The last gear of a steering servo turns the horn, works the position sensor and ends the travel. Datum: underside of the lower bearing, on the axis.

- Bearings 6 × 10 × 3 mm: the lower from z = 0, its inner ring on a fixed post; the upper from z = 8, in a cover that must lift off by hand.
- Driving pinion: 11 teeth, module 0.5, shift +0.5, centres 10.5, z = 1.5 to 5.7, with a 14.4 mm wheel above it. Ratio 31:11.
- Nylon stops at ±105°, from 5.4 mm radius outward, above z = 5.7; chamber radius 8.2 mm.
- Horn: 25 teeth, 5.94 mm across, z = 13.3 to 17.1, M3 screw.
- Shaft O-ring 6 × 1 at z = 11.8, passed over the spline.
- Sensor shaft: 3 mm, split, flat 0.79 mm from its axis, z = 3 to 6.8; no play.
- 1.9 N·m and 95 N at the horn, for seconds.
- 10,000 a year.

Gear teeth, spline, stop and sensor socket must keep one angle to each other. At 10,000 a year, metal injection moulding forms them together in 16MnCr5. The piece is then tapped, case-hardened, ground on its bearing seats, tumbled and nickel plated.

The wheel has 31 teeth, 4 mm wide, with 0.3 mm root radii. The lower bearing is pressed into a 9.99 mm recess inside it. The upper journal is 5.99 mm, so that the cover slips off. Both are sizes after plating. If the journal were ground to 5.99 mm, 3 µm of nickel would bring it to 5.996 mm, and the bearing's bore may be as small as 5.992 mm, so the cover could stick. The model therefore has the seats as they are ground, the journal at 5.984 mm and the recess at 9.996 mm; the nickel then brings both to size.

The stop is a dog 1.6 mm wide that reaches 8 mm radius. Its flat side meets the nylon with 1.9 / 0.00655 = 290 N on about 4.6 mm², or 63 MPa. It stands opposite the pinion at mid-travel.

The socket is 2.21 mm from flat to land, against 2.29 on the shaft, so the split end is squeezed. Above it, 2.5 mm of solid steel remains under the M3 hole. Round that hole, the spline's root sees 72 MPa in torsion. Two 20° ramps lead the O-ring up to the journal.

The model, in CadQuery:

```python
"""Output gear."""

import math
import cadquery as cq

LEAD_IN, ROOT_R = 0.3, 0.3
PRESSURE_ANGLE, BACKLASH = 20, 0.01  # the pinions' teeth are this much thin
NICKEL_T = 0.003  # the teeth and the two bearing seats are drawn without it
OUTPUT_BACKLASH = BACKLASH + 2 * NICKEL_T  # the output wheel's teeth, before plating
OUTPUT_WHEEL = (0.5, 31, -0.5, 16)
END_FLOAT = 0.2  # of every gear
Z_SPLINE_TOP, Z_SPLINE = 42.4, 37.6
SPLINE_TEETH, SPLINE_D, SPLINE_ROOT_D, SPLINE_LAND, SPLINE_CHAMFER = 25, 5.94, 5.3, 0.15, 0.4  # 25T servo spline
SEAL_RAMP_ANGLE, SEAL_RAMP_D = 20, 5.6  # ISO 3601-2 lead-in
HORN_SCREW_D, HORN_TAP_DEPTH, HORN_DRILL_D, HORN_DRILL_DEPTH, HORN_SINK_D = 3, 6, 2.5, 7.5, 3.3  # M3 horn screw
Z_OUTPUT, HUB_D = 25.3, 12
Z_OUTPUT_WHEEL, OUTPUT_WHEEL_T = 26.7, 4
TOOTH_ROOT_R = 0.3  # moulded; the other gears get theirs from the hob
Z_UPPER_BEARING, COLLAR_D = 33.3, 6.4
Z_COLLAR = Z_UPPER_BEARING - END_FLOAT
RELIEF_D, RELIEF_H = 8.5, 0.3  # clears the lower bearing's inner ring
SOCKET_FLAT, SOCKET_DEPTH = 0.75, 3.8  # D-shaped: the potentiometer's shaft enters one way only, before the bearing meets its post
STOP_DOG_R, STOP_DOG_W, Z_STOP_DOG = OUTPUT_WHEEL[3] / 2, 1.6, 33
BEARING_BORE, BEARING_D, BEARING_W = 6, 10, 3  # MR106ZZ, both
RECESS_PRESS = 0.01
SHAFT_PLAY = 0.01
POT_SHAFT_D = 3
POT_TAB_SPRING = 0.04
SOCKET_LAND = POT_SHAFT_D / 2 - POT_TAB_SPRING  # from the axis, opposite the socket's flat


def polar(r, angle):
    return r * math.cos(angle), r * math.sin(angle)


def gear_outline(gear, thin):
    """Involute teeth, the first on +x."""
    module, teeth, shift, tip_d = gear
    angle, pitch_r = math.radians(PRESSURE_ANGLE), module * teeth / 2
    base_r, tip_r = pitch_r * math.cos(angle), tip_d / 2
    root_r = pitch_r - module * (1.25 - shift)
    step = math.tau / teeth

    def half(r):
        roll = math.acos(min(1, base_r / r))
        return (module * (math.pi / 2 + 2 * shift * math.tan(angle)) - thin) / (2 * pitch_r) + math.tan(angle) - angle - math.tan(roll) + roll

    mid_r = (2 * base_r + tip_r) / 3 + (tip_r - base_r) / 10
    foot, mid, tip = half(base_r), half(mid_r), half(tip_r)
    outline = cq.Workplane().moveTo(*polar(root_r, -foot))
    for k in range(teeth):
        turn = k * step
        outline = (
            outline.lineTo(*polar(base_r, turn - foot))
            .threePointArc(polar(mid_r, turn - mid), polar(tip_r, turn - tip))
            .threePointArc(polar(tip_r, turn), polar(tip_r, turn + tip))
            .threePointArc(polar(mid_r, turn + mid), polar(base_r, turn + foot))
            .lineTo(*polar(root_r, turn + foot))
            .threePointArc(polar(root_r, turn + step / 2), polar(root_r, turn + step - foot))
        )
    return (
        cq.Sketch()
        .face(outline.close().val())
        .vertices()
        .filter(lambda v: v.Center().Length < (root_r + base_r) / 2)
        .fillet(TOOTH_ROOT_R)
        .reset()
    )


def spline_outline():
    step, tip, root = math.tau / SPLINE_TEETH, SPLINE_LAND / SPLINE_D, SPLINE_LAND / SPLINE_ROOT_D
    tooth = ((SPLINE_ROOT_D, root - step / 2), (SPLINE_D, -tip), (SPLINE_D, tip), (SPLINE_ROOT_D, step / 2 - root))
    points = [polar(d / 2, k * step + turn) for k in range(SPLINE_TEETH) for d, turn in tooth]
    return cq.Workplane().polyline(points).close()


def pot_socket():
    """Its flat and the narrow land opposite squeeze the two halves of the potentiometer's shaft together."""
    r = POT_SHAFT_D / 2
    flat_y, land_y = math.sqrt(r**2 - SOCKET_FLAT**2), math.sqrt(r**2 - SOCKET_LAND**2)
    return (
        cq.Workplane(origin=(0, 0, BEARING_W + RELIEF_H))
        .moveTo(SOCKET_FLAT, -flat_y)
        .lineTo(SOCKET_FLAT, flat_y)
        .threePointArc((0, r), (-SOCKET_LAND, land_y))
        .lineTo(-SOCKET_LAND, -land_y)
        .threePointArc((0, -r), (SOCKET_FLAT, -flat_y))
        .close()
        .extrude(SOCKET_DEPTH)
    )


def turned(*points):
    """A solid of revolution about z, from its (radius, z) profile."""
    return cq.Workplane("XZ").polyline(points).close().revolve(360, (0, 0), (0, 1))


def output_blank():
    """The output gear before its screw hole is made. The hub's face is at z = 0."""
    wheel, dog, collar, spline, top = (z - Z_OUTPUT for z in (Z_OUTPUT_WHEEL, Z_STOP_DOG, Z_COLLAR, Z_SPLINE, Z_SPLINE_TOP))
    tip_r, ramp_r, end_r, journal_r = SPLINE_D / 2 + 0.01, SEAL_RAMP_D / 2, SPLINE_D / 2 - SPLINE_CHAMFER, (BEARING_BORE - SHAFT_PLAY) / 2 - NICKEL_T
    slope = math.tan(math.radians(SEAL_RAMP_ANGLE))
    knee, ramp_top = top - (ramp_r - end_r), spline + (journal_r - end_r) / slope
    teeth = turned(
        (0, spline), (tip_r, spline), (tip_r, knee - (tip_r - ramp_r) / slope), (ramp_r, knee), (end_r, top), (0, top)
    ).intersect(spline_outline().extrude(top))
    shaft = turned(
        (0, 0), (HUB_D / 2, 0), (HUB_D / 2, wheel),
        (COLLAR_D / 2, wheel), (COLLAR_D / 2, collar),
        (journal_r, collar), (journal_r, spline),
        (end_r, ramp_top), (0, ramp_top),  # the spline's grooves run out on the seal's ramp
    )
    # Stop dog, over the tooth that never comes into mesh
    wheel_top = wheel + OUTPUT_WHEEL_T
    stop_dog = (
        cq.Workplane(origin=(0, 0, wheel_top))
        .box(STOP_DOG_R, STOP_DOG_W, dog - wheel_top, centered=(False, True, False))
        .edges("|Z")
        .fillet(ROOT_R)
    )
    seat_r, mouth_r = (BEARING_D - RECESS_PRESS) / 2 + NICKEL_T, BEARING_D / 2 + LEAD_IN
    recess = turned(
        (0, 0), (mouth_r, 0), (seat_r, mouth_r - seat_r), (seat_r, BEARING_W),
        (RELIEF_D / 2, BEARING_W), (RELIEF_D / 2, BEARING_W + RELIEF_H), (0, BEARING_W + RELIEF_H),
    )
    socket_mouth = cq.selectors.BoxSelector(
        (-POT_SHAFT_D, -POT_SHAFT_D, BEARING_W + RELIEF_H - 0.01),
        (POT_SHAFT_D, POT_SHAFT_D, BEARING_W + RELIEF_H + 0.01),
        boundingbox=True,
    )
    return (
        cq.Workplane(origin=(0, 0, wheel))
        .placeSketch(gear_outline(OUTPUT_WHEEL, OUTPUT_BACKLASH))
        .extrude(OUTPUT_WHEEL_T)
        .union(shaft)
        .union(teeth)
        .union(stop_dog)
        .cut(recess)
        .cut(pot_socket())
        .edges(socket_mouth)
        .chamfer(LEAD_IN)
    )


result = (
    output_blank()
    .copyWorkplane(cq.Workplane(origin=(0, 0, Z_SPLINE_TOP - Z_OUTPUT)))
    .pushPoints([(0, 0)])
    .cskHole(HORN_SCREW_D, HORN_SINK_D, 90, HORN_TAP_DEPTH)
    .pushPoints([(0, 0)])
    .hole(HORN_DRILL_D, HORN_DRILL_DEPTH)
)
```
